The head of a lobby robot stands on two uprights between a deck and a top plate 752 apart; with two in each robot, 4,000 are needed a year. Both plates have 6.6 mm holes for M6 screws, 10 ahead of and 10 behind each upright's centre. A 50 N push at the head, 1,012 above the deck, is shared by the pair: 25 N m at each foot, fore and aft. Brackets for a computer, covers and panel catches fasten to the front and rear faces, which must lie 20 ahead of and behind the centre, with M4 screws at heights that may shift in assembly. Three cover brackets need a fixed height: each has a 2.7 mm hole, 7.6 to the right of the upright's centre, at 252, 561 and 684 above the deck.

Brackets at many heights, and no wish to drill for each, point to a slotted profile. I use a 20 × 40 aluminium section with 6 mm slots, sawn to 752 mm. Its deep side lies fore and aft, where the moment acts: 25 N m on about 2,500 mm³ gives 10 MPa.

The section's two cores lie 20 mm apart, as the plates' holes do. They are tapped M6, 16 mm deep, at both ends, so the frame needs no corner brackets.

Slot nuts can slip in height, which would show in the covers' seams. Three 2.5 mm holes, 3.5 mm deep, therefore take spring pins for the cover brackets. They sit in the land beside the front slot. Both uprights have them on the same side, so one part serves left and right.

The part in FreeCAD (millimetres):

```python
"""Mast."""

import math
import FreeCAD as App
import Part
from FreeCAD import Vector


def tan(degrees):
    return math.tan(math.radians(degrees))


DECK_Z = 180
DECK_T = 4
MAST_W = 20
MAST_D = 40
MAST_CORE = 10
RIB_Z = (420, 729, 852)
RIB_RISE = 16
TOP_Z = 936
DOWEL = (2.5, 8)
DOWEL_X = 7.6
DOWEL_DEPTH = 3.5
DECK_TOP = DECK_Z + DECK_T


def prism(points, height):
    """An upright prism from a list of (x, y)."""
    corners = [Vector(x, y, 0) for x, y in points]
    return Part.Face(Part.makePolygon(corners + corners[:1])).extrude(Vector(0, 0, height))


MAST_L, MAST_THREAD = TOP_Z - DECK_TOP, 16
T_SLOT = [(3.1, 0), (3.1, -1.8), (5.5, -1.8), (5.5, -3.4), (2.9, -6), (-2.9, -6), (-5.5, -3.4), (-5.5, -1.8), (-3.1, -1.8), (-3.1, 0)]  # 6 mm slot of the 20 series


def mast_profile():
    """The extrusion at its full length, before drilling."""
    body = Part.makeBox(MAST_W, MAST_D, MAST_L, Vector(-MAST_W / 2, -MAST_D / 2, 0))
    body = body.makeFillet(1, [e for e in body.Edges if e.BoundBox.ZLength > MAST_L / 2])

    sides = [(side * MAST_W / 2, y, -90 * side) for side in (1, -1) for y in (MAST_CORE, -MAST_CORE)]
    slot = prism(T_SLOT[::-1], MAST_L)
    for x, y, angle in [(0, MAST_D / 2, 0), (0, -MAST_D / 2, 180)] + sides:
        place = App.Placement(Vector(x, y, 0), App.Rotation(Vector(0, 0, 1), angle))
        body = body.cut(slot.transformed(place.toMatrix()))

    body = body.cut(prism([(8.2, -2.7), (8.2, 2.7), (5.6, 2.7), (2.3, 6), (-2.3, 6), (-5.6, 2.7), (-8.2, 2.7), (-8.2, -2.7), (-5.6, -2.7), (-2.3, -6), (2.3, -6), (5.6, -2.7)], MAST_L))
    for y in (MAST_CORE, -MAST_CORE):
        body = body.cut(Part.makeCylinder(5 / 2, MAST_L, Vector(0, y, 0)))
    return body


mast = mast_profile()

for y in (MAST_CORE, -MAST_CORE):
    for z in (0, MAST_L - MAST_THREAD):
        mast = mast.cut(Part.makeCylinder(6 / 2, MAST_THREAD, Vector(0, y, z)))

r = DOWEL[0] / 2
back = Vector(0, -1, 0)
for z in RIB_Z:
    height = z + RIB_RISE - DECK_TOP
    hole = Part.makeCylinder(r, DOWEL_DEPTH, Vector(DOWEL_X, MAST_D / 2, height), back)
    tip = Part.makeCone(r, 0, r * tan(31), Vector(DOWEL_X, MAST_D / 2 - DOWEL_DEPTH, height), back)
    mast = mast.cut(hole.fuse(tip).removeSplitter())

result = mast
Part.show(result)
```
